A tension spring has to be anchored on a moving steel link, and this is the anchor.

The link is 4 mm thick and has a 3.1 mm hole for it. The spring is 6.5 mm across, of 0.7 mm wire with an open hook. Its centre line runs 6.25 mm from the link's front face, parallel to the link, and it pulls with 6 to 11 N. The hook must neither wander along the anchor nor slip off its end, though a fitter must be able to unhook it.

Behind the link a fixed bracket passes 2.4 mm from the back face, so little may stand out there. The anchor is never removed. It lives in a dry cabinet; 1,500 are needed each year.

Since the anchor is never removed, and only 2.4 mm is free behind the link, I rivet it. A formed head 1.5 mm high and 4.5 mm across leaves 0.9 mm to the bracket. That needs a steel that spreads without cracking, hence C10C, turned with a plain 3 mm tail. The head uses up about 3.4 mm of that tail.

In front, a 5.5 mm shoulder seats on the link and is 5.5 mm long. It puts the middle of a 1.5 mm wide groove on the spring's line at 6.25 mm. The groove is 4 mm across, and a 7 mm end collar keeps the hook in it.

The weakest section is the shank at the link's face: 11 N × 6.25 mm over 2.65 mm³ gives 26 MPa, so 3 mm is ample. Zinc plating comes before riveting.

CAD program (build123d, mm):

```python
"""Link post, drawn as riveted. z runs from the formed head's outer face; the link's front face is at z = 5.5."""

from build123d import *

SHEET = 2.5
BREAK = 0.3
RIVET = 3
RIVET_HEAD = (4.5, 1.5)
LINK_T = 4
HOOK_SEAT = (4, 1.5)
POST = [(5.5, 5.5), HOOK_SEAT, (7, 1.5)]
BAR_POST, LINK_POST = [[RIVET_HEAD, (RIVET, grip), *POST] for grip in (SHEET, LINK_T)]


def reach(steps, count=None):
    """Length of the first steps of a turned piece."""
    return sum(length for _, length in steps[:count])


def between(u0, u1, v0, v1, mode=Mode.ADD):
    """Sketches a rectangle by its four sides."""
    Polygon((u0, v0), (u1, v0), (u1, v1), (u0, v1), align=None, mode=mode)


steps = LINK_POST
bore = 0

with BuildPart() as pin:
    with BuildSketch(Plane.XZ) as half:
        for i, (d, length) in enumerate(steps):
            between(bore / 2, d / 2, reach(steps, i), reach(steps, i) + length)
        chamfer(half.vertices().group_by(Axis.Y)[-1].sort_by(Axis.X)[-1], BREAK)
    revolve(axis=Axis.Z)

result = pin.part
```
